The shaft of a 4.1 kW servo motor passes 62 N m from the rotor core to a plain end of 24 k6 × 50 with an M8 centre thread. Behind the shoulder of that end (datum) follow a lip seal on 40 mm; a bearing, bore 40, from 14.1 to 26.1 mm; a ring, bore 37, from 36 to 48; the core, bore 36, to 218, give or take a sheet of 0.5 mm; a ring, bore 35, to 230; a brake hub, bore 30, from 256 to 284, shimmed 1 mm at each end and turned by an 8 mm key with 22 N m; and a bearing, bore 25, from 304.5 to 319.5, with a 0.5 mm shim behind it. Hub and rear bearing must be held endwise. An encoder with a 1:10 taper, 9.25 mm at its mouth, is drawn in by an M5 screw at the rear end, 324 mm back. The end carries 640 N at its middle and 125 N endwise, at up to 4,000 rpm. 3,000 a year.

Apart from the brake's keyway, everything here is round and on one axis, so the shaft is turned from C45 bar and ground at the fits. C45 can also be hardened where the seal lip rubs.

The largest diameter is a 46 mm collar. It stops the front bearing on one side and the first ring on the other. From there the steps fall toward both ends, so the parts slide over the smaller seats to their own; only the front bearing is pressed along the seal's 40 mm track. Core and rings are pressed on 0.05 and 0.07 mm tight, without keys. The rear ring's seat starts 1 mm under the core, so the ring meets the stack even when it is a sheet short.

The weakest loaded section is the relief at the 24 mm end, 23.6 mm across: 640 N × 25 mm gives 12 MPa in bending, and 62 N m gives 24 MPa in torsion. Ground shoulders have such reliefs so that parts seat flat. Two circlip grooves hold hub and rear bearing.

CAD program (OpenSCAD, mm):

```openscad
// Shaft. z = 0 is the shoulder of the 24 mm end and +z points to its tip, so places behind the shoulder are negative. Names in _X are places along z.

$fn = 96;
eps = 0.01;

TAP_DRILL = [[3, 2.5], [4, 3.3], [5, 4.2], [8, 6.8]];
DRILL_POINT = 140;
FLANGE_T = 12;
HUB_X = -2;
SEAL_D = 40;
SEAL_W = 7;
SEAL_SUNK = 0.3;
FRONT_BEARING = [40, 62, 12, 6.7, 14];  // bore, outside, width, ball, balls
BORE_CLIP_T = 2;
WAVE_H = 2.8;
SEAL_X = HUB_X - SEAL_SUNK;
FRONT_CLIP_X = SEAL_X - SEAL_W;
FRONT_BEARING_X = FRONT_CLIP_X - BORE_CLIP_T - WAVE_H;
COLLAR_X = FRONT_BEARING_X - FRONT_BEARING[2];
HOUSING_L = 303;
HOUSING_END_X = -FLANGE_T - HOUSING_L;
SHEET = 0.5;  // stator and rotor are stacked to length, within one sheet; the bonding varnish is left out
SHEETS = 340;
STACK_L = SHEET * SHEETS;
STACK_X = -48;
STACK_END_X = STACK_X - STACK_L;
CORE_BORE = 36;
CORE_SHRINK = 0.05;
RING_T = 12;
RING_SHRINK = 0.07;
FRONT_RING_BORE = 37;
REAR_RING_BORE = 35;
RING_SEAT_L = 14;  // the rear ring's seat starts under the core, so that the ring meets a stack of any length
CORE_OVERHANG = 1;
REAR_BEARING = [25, 52, 15];
REAR_HUB_FRONT = 17;
PILOT_L = 2;
REAR_NOSE = REAR_HUB_FRONT + PILOT_L;
REAR_CLIP_EDGE = 6;
BORE_SHIM = [42, 52, 0.5];  // chosen to leave the fixed bearing no end play
BEARING_SHIM = [25, 35, 0.5];
BRAKE_X = HOUSING_END_X + REAR_HUB_FRONT;
REAR_BEARING_X = HOUSING_END_X + REAR_NOSE - REAR_CLIP_EDGE - BORE_CLIP_T - BORE_SHIM[2];
REAR_BEARING_END_X = REAR_BEARING_X - REAR_BEARING[2];
BRAKE_BODY_L = 30;
BRAKE_GAP = 0.3;
BRAKE_SEAT_D = 30;
BRAKE_HUB_L = 28;
BRAKE_DISC_T = 5;
LEAF_T = 0.7;
ARMATURE_T = 6;
BRAKE_HUB_X = BRAKE_X + BRAKE_BODY_L + BRAKE_GAP + ARMATURE_T + LEAF_T + BRAKE_DISC_T;
BRAKE_SHIM = [30, 42, 1];  // the one behind the hub takes up the play
BRAKE_SHOULDER_X = BRAKE_HUB_X + BRAKE_SHIM[2];
KEY_W = 8;
KEY_H = 7;
KEY_L = 20;
KEYWAY_DEEP = 4;
KEY_X = BRAKE_HUB_X - BRAKE_HUB_L / 2;
BRAKE_CLIP = [28.6, 1.5, 1.6];  // DIN 471: groove diameter, ring thickness, groove width
BEARING_CLIP = [23.9, 1.2, 1.3];
TAPER_D = 9.25;
TAPER = 1 / 10;
ENCODER_THREAD_L = 30;
ENCODER_DRILL_L = 34;
SHAFT_D = 24;
SHAFT_TIP_X = 50;
SHOULDER_X = 0;
SHAFT_CHAMFER = 1;
CENTRE_MOUTH = 10.5;
CENTRE_THREAD_L = 19;
CENTRE_DRILL_L = 25;
COLLAR_D = 46;
FREE_D = 34;
BEARING_FIT = 0.01;
HUB_PLAY = 0.02;
UNDERCUT_L = 2.5;  // DIN 509 E
UNDERCUT_DEEP = 0.2;
UNDERCUT_R = 0.6;
REAR_CENTRE_MOUTH = 10.2;
TAPER_BORE_L = 13;
SHAFT_END_X = HOUSING_END_X - 9;

// [diameter, rear end, lead-in, undercut] of each step, from the tip backward; a low step, with lead-in 0, is all lead-in.
SHAFT_STEPS = [
    [SHAFT_D + BEARING_FIT, SHOULDER_X, SHAFT_CHAMFER, true],
    [SEAL_D + BEARING_FIT, COLLAR_X, SHAFT_CHAMFER, true],
    [COLLAR_D, STACK_X + RING_T, 0.5, false],
    [FRONT_RING_BORE + RING_SHRINK, STACK_X, 0, true],
    [CORE_BORE + CORE_SHRINK, STACK_END_X + CORE_OVERHANG, 0, false],
    [REAR_RING_BORE + RING_SHRINK, STACK_END_X - RING_SEAT_L, 0, false],
    [FREE_D, BRAKE_SHOULDER_X, 0.4, false],
    [BRAKE_SEAT_D - HUB_PLAY, REAR_BEARING_X, 0.5, true],
    [REAR_BEARING[0] + BEARING_FIT, SHAFT_END_X, 0.8, true]
];

BRAKE_CLIP_X = BRAKE_HUB_X - BRAKE_HUB_L - BRAKE_SHIM[2] - BRAKE_CLIP[1];
BEARING_CLIP_X = REAR_BEARING_END_X - BEARING_SHIM[2] - BEARING_CLIP[1];
SHAFT_GROOVES = [[BEARING_CLIP_X, BEARING_CLIP], [BRAKE_CLIP_X, BRAKE_CLIP]];  // each ring bears on its groove's rear wall
KEYWAY_FLOOR = BRAKE_SEAT_D / 2 - KEYWAY_DEEP;

function reversed(points) = [for (k = [len(points) - 1 : -1 : 0]) points[k]];

// [r, z] of the relief in front of a ground shoulder; way points away from the shoulder.
function undercut(r, shoulder, way) = concat(
    [[r, shoulder + way * UNDERCUT_L],
     [r - UNDERCUT_DEEP, shoulder + way * (UNDERCUT_L - UNDERCUT_DEEP / tan(15))]],
    [for (a = [0 : 15 : 90])
        [r - UNDERCUT_DEEP + UNDERCUT_R * (1 - cos(a)), shoulder + way * UNDERCUT_R * (1 - sin(a))]]
);

// [r, z] at the front of step k.
function step_front(k) =
    let (step = SHAFT_STEPS[k], r = step[0] / 2, lead = step[2],
         start = k == 0 ? SHAFT_TIP_X : SHAFT_STEPS[k - 1][1])
    start >= COLLAR_X ? [[r - lead, start], [r, start - lead]]
    : step[3] ? reversed(undercut(r, start, -1))
    : [[r, start]];

// [r, z] at the rear of step k; a low step's lead-in ends where the next step starts.
function step_rear(k) =
    let (step = SHAFT_STEPS[k], r = step[0] / 2, end = step[1], lead = step[2])
    end >= COLLAR_X ? undercut(r, end, 1)
    : lead == 0 ? [[r, end + r - SHAFT_STEPS[k + 1][0] / 2]]
    : [[r, end + lead], [r - lead, end]];

// [r, z] from the tip backward. Each step is chamfered on the side that parts come on from.
function shaft_profile() = [
    for (k = [0 : len(SHAFT_STEPS) - 1])
        for (p = concat(step_front(k), step_rear(k))) p
];

// A blind tapped hole from z = 0 downward.
module tapped_hole(size, thread, depth) {
    r = lookup(size, TAP_DRILL) / 2;
    rotate_extrude()
        polygon([[0, 0], [size / 2, 0], [size / 2, -thread], [r, -thread],
                 [r, -depth], [0, -depth - r / tan(DRILL_POINT / 2)]]);
}

// A 60 degree centre, as wide as its mouth at z = 0.
module centre(mouth) {
    h = mouth / 2 / tan(30);
    translate([0, 0, -h])
        cylinder(h = h + eps, r1 = 0, r2 = (h + eps) * tan(30));
}

module keyway() {
    translate([0, KEYWAY_FLOOR, KEY_X])
        rotate([-90, 0, 0])
            linear_extrude(KEY_H)
                hull()
                    for (side = [-1, 1])
                        translate([0, side * (KEY_L - KEY_W) / 2])
                            circle(d = KEY_W);
}

module shaft() {
    difference() {
        rotate_extrude()
            polygon(concat([[0, SHAFT_TIP_X]], shaft_profile(), [[0, SHAFT_END_X]]));

        for (groove = SHAFT_GROOVES) {
            r = groove[1][0] / 2;
            rotate_extrude()
                translate([r, groove[0]])
                    square([COLLAR_D - r, groove[1][2]]);
        }

        translate([0, 0, SHAFT_TIP_X]) {
            tapped_hole(8, CENTRE_THREAD_L, CENTRE_DRILL_L);
            centre(CENTRE_MOUTH);
        }

        translate([0, 0, SHAFT_END_X])
            rotate([180, 0, 0]) {
                tapped_hole(5, ENCODER_THREAD_L, ENCODER_DRILL_L);
                translate([0, 0, -TAPER_BORE_L])
                    cylinder(h = TAPER_BORE_L, d1 = TAPER_D - TAPER_BORE_L * TAPER, d2 = TAPER_D);
                centre(REAR_CENTRE_MOUTH);
            }

        keyway();
    }
}

shaft();
```
